A robot's units are towed by a round tube. This part fixes the tube's end to the sheet wall of a metal box. On one of every two it also holds a radio aerial, which the metal box would screen.

Distances count outward from the wall, on the tube's axis:

- Wall: 2 mm thick, 14 mm centring hole, four plain 3.4 mm holes on a 37 mm circle for M3 screws, with nuts inside the box.
- Tube: printed PA12, 26 mm outside, 19 mm bore, its end 5 mm from the wall. Four M4 set screws enter it radially, 11 mm from the wall, each midway in angle between two of the wall's M3 screws.
- Inside the tube, a moving screw head comes to 53.5 mm from the wall.
- Aerial: 2.7 mm across, 31 mm long, to stand at least 20 mm from the wall. Its thin lead runs back into the box.
- Loads: 8 N m of bending, 60 N of pull.
- Indoor use, ten a year.

The aerial settles the material: it must be held straight, outside the box, by something radio passes through. PA12 does that and is strong enough for the tube, so one printed piece does both jobs. All ten are alike, and half of them leave the aerial's place empty.

A disc 45 mm across and 5 mm thick lies on the wall, with a 13.7 mm spigot in the wall's hole. On the other side, an 18.7 mm spigot enters the tube by 14 mm. It is solid but for a 3 mm bore and the set screws' holes. At those holes, its weakest section, 8 N m on about 460 mm³ gives 17 MPa.

The set screws form their own threads in 3.4 mm holes, 11 mm from the wall, so the pull of 60 N does not rest on friction alone.

From the spigot a tube 6 mm across runs on to 52 mm, 1.5 mm short of the moving screw head. The aerial is bonded into its end and stands from 21 to 52 mm. Its lead returns through the same bore.

The part in CadQuery (millimetres):

```python
"""Flange. z = 0 lies on the wall; the tube is on the -z side, so distances outward from the wall are negative here."""

from math import cos, radians, sin
import cadquery as cq

MODULE_PITCH = 335
CLEAR = {2.5: 2.9, 3: 3.4, 4: 4.5}
PILOT = {3: 2.5, 4: 3.4, 4.8: 3.7}  # in printed pieces, for screws that form their own thread
LEAD_IN = 0.4
BOX_X = 104
COUPLING_PCD = 37
PILOT_HOLE, PILOT_L = 14, 1.8  # the wall's hole, and the length of the spigot that centres the flange in it
GAP = MODULE_PITCH - BOX_X
PRINT_PLAY = 0.3
TUBE_SCREW_X = 220  # counts from the facing wall of the next box, GAP away
TUBE_BORE = 19
FLANGE_D, FLANGE_T = 45, 5
FLANGE_SPIGOT_L, AERIAL_TUBE = 14, (6, 3, 52)  # outside, bore and reach of the tube that holds the aerial straight


def polar(r, angle):
    return r * cos(radians(angle)), r * sin(radians(angle))


def circle_of(d, count=4, start=45):
    return [polar(d / 2, start + 360 * k / count) for k in range(count)]


def radial(r, angle, z):
    """A place on a cylinder, its z axis pointing outward."""
    return cq.Plane(origin=(*polar(r, angle), z), xDir=(0, 0, 1), normal=(*polar(1, angle), 0))


def turned_part(outline):
    """Revolves an outline of (diameter, z) about z."""
    return cq.Workplane("XZ").polyline([(d / 2, z) for d, z in outline]).close().revolve(360, (0, 0), (0, 1))


def wall_pilot(bore, way):
    """The short spigot in the wall's hole, from the bore outward."""
    pilot = PILOT_HOLE - PRINT_PLAY
    return [(bore, way * PILOT_L), (pilot - 2 * LEAD_IN, way * PILOT_L), (pilot, way * (PILOT_L - LEAD_IN)), (pilot, 0)]


spigot, end, (tube, bore, reach) = TUBE_BORE - PRINT_PLAY, -FLANGE_T - FLANGE_SPIGOT_L, AERIAL_TUBE
flange = turned_part([*wall_pilot(bore, 1), (FLANGE_D, 0), (FLANGE_D, LEAD_IN - FLANGE_T), (FLANGE_D - 2 * LEAD_IN, -FLANGE_T), (spigot, -FLANGE_T), (spigot, end + 1),
                      (spigot - 2, end), (tube, end), (tube, -reach), (bore, -reach)])
flange = flange.copyWorkplane(cq.Workplane("XY")).pushPoints(circle_of(COUPLING_PCD)).hole(CLEAR[3])
for k in range(4):
    place = radial(tube / 2 + 1, 90 * k, TUBE_SCREW_X - GAP)
    flange = flange.cut(cq.Workplane(place).circle(PILOT[4] / 2).extrude(TUBE_BORE))

result = flange
```
